A worm gear in a prosthetic elbow has its wheel on an axle between two ball bearings. Your part closes one side of the gear case and holds one bearing; each arm has two, so 100 a year.

Measure from the middle plane of the case, along the axle. The case's face is at 11 mm, with a 41 mm bore and an outside radius of 26 mm. It has M2.5 threads on a radius of 23.2 mm, at the top and at 100 degrees to each side of it. The bearing is 12 by 21 by 5 mm, sealed on both sides, and starts at 6.8 mm. The wheel and its flanges turn inside 6.4 mm. A fixed arm stands outside at 15 mm, and screw heads are 1.4 mm high.

At overload the bearing carries about 550 N across the axle. In driving, up to 220 N pushes it outward. The case is greased and closed.

Bearing seat and locating spigot have to run true to each other, so both are turned in one chucking, from aluminium; the cap is then faced, drilled and anodised.

A 40.97 mm spigot, 1.5 mm long, centres the cap in the 41 mm bore. The bearing sits in a hub of 26 mm outside, which leaves 2.5 mm of wall round it. The hub reaches 4.2 mm into the case and ends 0.4 mm short of the turning flanges. The seat is 20.99 mm after anodising, a light press. A coat 0.01 mm thick grows by half its thickness on each side and closes the bore by 0.01 mm, so the seat is turned to 21.00 mm. Its pressure at overload is 550 / (21 x 5) = 5 MPa.

A lip 1.2 mm thick, with an 18.5 mm opening, takes the outward push: 220 N over 3.14 x 21 x 1.2 mm is 3 MPa of shear.

The flange is 51 mm across and 2 mm thick. With the screw heads it ends at 14.4 mm, 0.6 mm inside the fixed arm. The holes are symmetrical about the top one, so one cap fits both sides.

The part in FreeCAD (millimetres):

```python
"""Bearing cap. Z = 0 is the case's face, 11 mm from its middle plane; Z points out of the case and Y to the top hole."""

import math
import FreeCAD as App
import Part
from FreeCAD import Vector


def toward(radius, angle):
    return radius * math.cos(math.radians(angle)), radius * math.sin(math.radians(angle))


CLEAR = {1.6: 1.8, 2: 2.2, 2.2: 2.5, 2.5: 2.7, 3: 3.4, 4: 4.5}  # clearance holes
SEAT = 0.01
LEAD_IN = 0.4  # chamfer on the spigot's end
HUB_BEARING, HUB_BEARING_Y = (12, 21, 5), 6.8  # 6801
CASE_W = 22
CASE_BORE = 41
CAP_D, CAP_T, CAP_LIP_D, CAP_HUB_D, CAP_PILOT = 51, 2, 18.5, 26, 1.5
CAP_SCREWS = [toward(23.2, a) for a in (-10, 90, 190)]


def boss(d, a, b):
    """A cylinder from point a to point b."""
    way = Vector(*b) - Vector(*a)
    return Part.makeCylinder(d / 2, way.Length, Vector(*a), way)


def turned(profile):
    """Revolves corners (diameter, z) about Z."""
    points = [Vector(d / 2, 0, z) for d, z in profile]
    face = Part.Face(Part.makePolygon(points + points[:1]))
    return face.revolve(Vector(0, 0, 0), Vector(0, 0, 1), 360)


CAP_SEAT = CASE_W / 2 - HUB_BEARING_Y  # its hub's length
CAP_OUTSIDE = [(CAP_HUB_D - 0.6, -CAP_SEAT), (CAP_HUB_D, 0.3 - CAP_SEAT), (CAP_HUB_D, -CAP_PILOT), (CASE_BORE - 0.83, -CAP_PILOT), (CASE_BORE - 0.03, LEAD_IN - CAP_PILOT), (CASE_BORE - 0.03, 0),
               (CAP_D, 0), (CAP_D, CAP_T - 0.3)]
CAP_INSIDE = [(HUB_BEARING[1] + 0.6, -CAP_SEAT), (HUB_BEARING[1] - SEAT, 0.3 - CAP_SEAT), (HUB_BEARING[1] - SEAT, HUB_BEARING[2] - CAP_SEAT), (CAP_LIP_D, HUB_BEARING[2] - CAP_SEAT), (CAP_LIP_D, CAP_T)]

cap = turned([*CAP_OUTSIDE, (CAP_D - 0.6, CAP_T), *CAP_INSIDE[::-1]])
for x, y in CAP_SCREWS:
    cap = cap.cut(boss(CLEAR[2.5], (x, y, 0), (x, y, CAP_T)))

result = cap
Part.show(result)
```
